Between shoulder and elbow of a picking arm, this link joins two joint housings. Their sockets face each other on one axis, with mouths 248 mm apart; each is Ø100 and 12 deep in a barrel of Ø112. Six countersunk M4 screws, 12 long and with their heads sunk 0.3 under the Ø112, come radially through each socket's wall, 6 mm behind its mouth and 60° apart, at the same angles at both ends. Cables with their plugs on pass through the middle. The link must bear 230 N m of bending and 160 N m of twist, and as little mass as possible should hang on the shoulder. It works in damp air, and 100 are made a year.

A light hollow link, wide at both ends, asks for a casting: turned from solid, its inside would be hard to reach past the ends. I sand cast it in A356 on a core, which needs only a pattern and a core box.

The outside narrows from Ø112 at the sockets to Ø77 in the middle, with a 4.5 mm wall. At the waist, 230 N m over a section modulus of 17,560 mm³ gives 13 MPa, and the twist adds about 5 in shear. The wall is thus set by what casts well, and the Ø68 inside leaves ample room for plugs.

At each end a spigot of Ø99.92, 11.5 long, is turned to enter its socket with 0.08 of play and 0.5 to spare at the bottom, so the shoulder seats first. The wall is 8 there, and the M4 screws reach 6.3 into it: about one and a half diameters of thread, with their tips still short of the cables. The shoulders are turned with the spigots, square to the axis and 248 apart, and both are kept free of paint. The rest stays as cast, and is painted.

The model, in build123d:

```python
"""Upper arm."""

import math
from types import SimpleNamespace
from build123d import *

UPPER_ARM = 380
FOREARM = 350
UPPER_WAIST = 77
FORE_WAIST = 70
ELBOW_RISE = 73
SEAM = 1
WALL = 4.5
SOCKET_FIT = 0.08
LARGE = SimpleNamespace(d=112, branch=66, out=66, end=56, cap=59, socket=100, deep=12, screw=4, ring=97, eye=78, mouth=76, cap_pcd=88, cap_screw=3,
                        seat=52, flange=108, flange_t=9, pcd=99, body=90, face=68, output=76, output_pcd=57, spigot=35, bore=29, collar=43,
                        stator=70, stack=18, coil=5, rim=2, gap=51, rotor=40, can=88, tie_pcd=79, brake=70, brake_t=14, lead=10)
SMALL = SimpleNamespace(d=88, branch=57, out=58, end=55, cap=52, socket=78, deep=10, screw=3, ring=78, eye=60, mouth=63, cap_pcd=70, cap_screw=2.5,
                        seat=45, flange=84, flange_t=7, pcd=74, body=64, face=60, output=54, output_pcd=40, spigot=24, bore=19, collar=32,
                        stator=50, stack=14, coil=4, rim=1.6, gap=35, rotor=26, can=63, tie_pcd=57, brake=49, brake_t=11, lead=8)
STACK_TOP = 11
BOARD_T = 1.6
BOARD_LIFT = 6
MAGNET_T = 3
READ_GAP = 1.5
ENCODER_COLLAR = 5
ENCODER_NOSE = 2 * READ_GAP + BOARD_T
ENCODER_HUB_L = ENCODER_NOSE + MAGNET_T + ENCODER_COLLAR
RADIAL_SCREWS = 6
for size in (LARGE, SMALL):
    size.shoulder = STACK_TOP - size.stack
    size.lead_r = size.stator / 2 - size.rim - 1.5 + size.lead / 2
    size.bearing = size.shoulder - size.coil - 1
    size.can_end = size.bearing - 8.5
    size.brake_end = size.can_end - size.brake_t
    size.board = size.brake_end - BOARD_LIFT
    size.rotor_end = size.board + READ_GAP
    size.tube_end = size.rotor_end - ENCODER_HUB_L


def polar(radius, angle):
    return radius * math.cos(math.radians(angle)), radius * math.sin(math.radians(angle))


def axis_at(origin, way, x_dir=None):
    """A place whose z points along way."""
    return Plane(origin=origin, x_dir=x_dir, z_dir=way).location


def radial(diameter, z, count=RADIAL_SCREWS, step=None):
    """Places on a cylinder, z pointing outward."""
    ways = [(*polar(1, k * (step or 360 / count)), 0) for k in range(count)]
    return [axis_at((w[0] * diameter / 2, w[1] * diameter / 2, z), w, (0, 0, 1)) for w in ways]


def blind_hole(d, depth):
    """A flat-ended cutter for a tapped hole at its major diameter, from z = 0 down."""
    return Solid.make_cylinder(d / 2, depth + 1, Plane.XY.offset(-depth))


def link_length(size):
    return UPPER_ARM - 2 * LARGE.branch if size is LARGE else FOREARM - ELBOW_RISE - SMALL.branch


def link_curve(size, inset, start):
    """Points (radius, z) of the waisted line of a link, from start to as far before its end."""
    length, waist = link_length(size), UPPER_WAIST if size is LARGE else FORE_WAIST
    spots = [start + (length - 2 * start) * k / 12 for k in range(13)]
    return [((size.d + waist) / 4 + (size.d - waist) / 4 * math.cos(2 * math.pi * z / length) - inset, z) for z in spots]


def link_outside(size):
    length, spigot, tip, curve = link_length(size), (size.socket - SOCKET_FIT) / 2, size.deep - 0.5, link_curve(size, 0, SEAM)
    end = [(size.d / 2 - SEAM, length), (spigot, length), (spigot, length + tip - 0.5), (spigot - 0.5, length + tip), (0, length + tip)]
    with BuildPart() as outside:
        with BuildSketch(Plane.XZ):
            with BuildLine():
                Spline(curve, tangents=[(0, 1), (0, 1)])
                Polyline(curve[-1], *end, *[(r, length - z) for r, z in end[::-1]], curve[0])
            make_face()
        revolve(axis=Axis.Z)
    return outside.part


def link_room(size, past):
    length, mouth, curve = link_length(size), size.socket / 2 - 2 * size.screw, link_curve(size, WALL, 16)
    with BuildPart() as room:
        with BuildSketch(Plane.XZ):
            with BuildLine():
                Spline(curve)
                Polyline(curve[-1], (mouth, length - 2), (mouth, length + past), (0, length + past), (0, -past), (mouth, -past), (mouth, 2), curve[0])
            make_face()
        revolve(axis=Axis.Z)
    return room.part


def link_taps(size):
    return [(at, size.screw, 2 * size.screw + 0.5) for z in (-size.deep / 2, link_length(size) + size.deep / 2) for at in radial(size.socket, z)]


size = LARGE

with BuildPart() as link:
    add(link_outside(size))
    add(link_room(size, size.deep), mode=Mode.SUBTRACT)
    add([at * blind_hole(m, depth) for at, m, depth in link_taps(size)], mode=Mode.SUBTRACT)

result = link.part
```
